This is the main deck of a 250 g quadcopter, and everything mounts on it. From its centre, with y towards the tail, M2 screws come at (±21.2, ±12.65) and (±16, 46.3) for roof posts, at (±17.8, 0) for the arms below, and at (±13.1, -50 and -57.5) for the nose walls. Boards stand on 25.5 mm squares centred at (0, ±25.4), and must be exchangeable for boards on 20 mm squares; the arm and board screws need threads in the deck. A camera 20 mm wide swings between the nose walls, down to 0.9 mm above the deck's face. Each motor lifts with 4.8 N at (±66.5, ±46.5), and a hand presses with 30 N at y = 77.8 through the rear posts, shared with a roof on the same six posts. Every gram counts; 300 a year.

Everything here is a flat outline with holes, so I rout it from 2 mm phenolic laminate, which is light and doesn't conduct under the boards. Ten 3.2 mm holes take pressed M2 nuts, for the eight board screws and the two arm screws; the other frame screws pass through 2.2 mm holes. The eight holes of the 20 mm squares are M2 threads, drawn plain at their outer diameter of 2 mm; they are drilled 1.6 mm and tapped, which gives five turns in the plate. Their screws come from above and must end within the plate, as the arms lie under the inner four.

Mass decides the openings. A cross of two 15 x 26 mm windows opens each bay, and still leaves 1.5 mm beside the holes of the 20 mm square. The hand's load then passes the rear bay in two side strips about 6.5 mm wide, which is to be tested. An 8 x 13 mm window lightens the waist.

In front the plate splits into two prongs, about 6.5 mm wide at the tips, under the nose walls. The space between them is open below the camera. A 5.1 mm web joins them ahead of the front window.

CAD program (build123d, mm):

```python
"""Middle plate."""

from math import acos, sin, tan
from build123d import *

MIDDLE_T = 2
M2 = 2
M2_CLEAR = 2.2
NUT_SHANK_D = 3.2
STACK, SMALL_STACK, STACK_Y = 25.5, 20, 25.4  # the 25.5 and 20 mm board standards
POST_X, POST_Y = 21.2, STACK_Y - STACK / 2
TAIL_X, TAIL_Y = 16, 46.3
SEAM_X = 17.8
FOOT_X, FOOT_YS = 13.1, (-50, -57.5)
SIDES = (1, -1)
MID_POSTS = [(s * POST_X, e * POST_Y) for s in SIDES for e in SIDES]
TAIL_POSTS = [(s * TAIL_X, TAIL_Y) for s in SIDES]
INNER_STUDS = [(s * STACK / 2, e * POST_Y) for s in SIDES for e in SIDES]
OUTER_STUDS = [(s * STACK / 2, e * (STACK_Y + STACK / 2)) for s in SIDES for e in SIDES]
SEAM_SCREWS = [(s * SEAM_X, 0) for s in SIDES]
FOOT_SCREWS = [(s * FOOT_X, y) for s in SIDES for y in FOOT_YS]
TAIL_EDGE = [(0, 46.2, 50), (19.9, 50.7, 3.4), (17.7, 33, 50)]
WAIST = [(25.2, POST_Y, 4), (19.4, 0, 20), (25.2, -POST_Y, 4)]
PRONG_Y = -61.5
MIDDLE_EDGE = [*TAIL_EDGE, *WAIST, (18.6, -28, 45), (16.9, PRONG_Y, 2), (10.4, PRONG_Y, 1.5), (10.2, -43.5, 4)]
BAY_WINDOW, BAY_WINDOW_R = (15, 26), 3  # a cross between the stack's holes
WAIST_WINDOW = (8, 13)


def outline(corners):
    """A face within (x, y, radius) corners."""
    bends = []
    for before, (x, y, radius), after in zip(corners[-1:] + corners[:-1], corners, corners[1:] + corners[:1]):
        tip = Vector(x, y)
        a, b = (Vector(*before[:2]) - tip).normalized(), (Vector(*after[:2]) - tip).normalized()
        half = acos(max(-1, a.dot(b))) / 2
        run = radius / tan(half)
        bends.append((tip + a * run, tip + (a + b).normalized() * (radius / sin(half) - radius), tip + b * run) if radius else (tip, None, tip))
    with BuildSketch() as sketch:
        with BuildLine():
            for (start, middle, end), following in zip(bends, bends[1:] + bends[:1]):
                if middle is not None:
                    ThreePointArc(start, middle, end)
                Line(end, following[0])
        make_face()
    face = sketch.face()
    return face if face.normal_at().Z > 0 else -face


def both_sides(half):
    """The corners of a symmetric outline, from those of its +x half."""
    return half + [(-x, y, r) for x, y, r in half[::-1] if x]


with BuildPart() as plate:
    with BuildSketch():
        add(outline(both_sides(MIDDLE_EDGE)))
        with Locations((0, STACK_Y), (0, -STACK_Y)):
            for angle in (0, 90):
                RectangleRounded(*BAY_WINDOW, BAY_WINDOW_R, rotation=angle, mode=Mode.SUBTRACT)
        RectangleRounded(*WAIST_WINDOW, BAY_WINDOW_R, mode=Mode.SUBTRACT)
    extrude(amount=MIDDLE_T)
    with Locations(INNER_STUDS + OUTER_STUDS + SEAM_SCREWS):
        Hole(NUT_SHANK_D / 2)
    with Locations(MID_POSTS + TAIL_POSTS + FOOT_SCREWS):
        Hole(M2_CLEAR / 2)
    with Locations((0, STACK_Y), (0, -STACK_Y)), GridLocations(SMALL_STACK, SMALL_STACK, 2, 2):
        Hole(M2 / 2)

result = plate.part
```
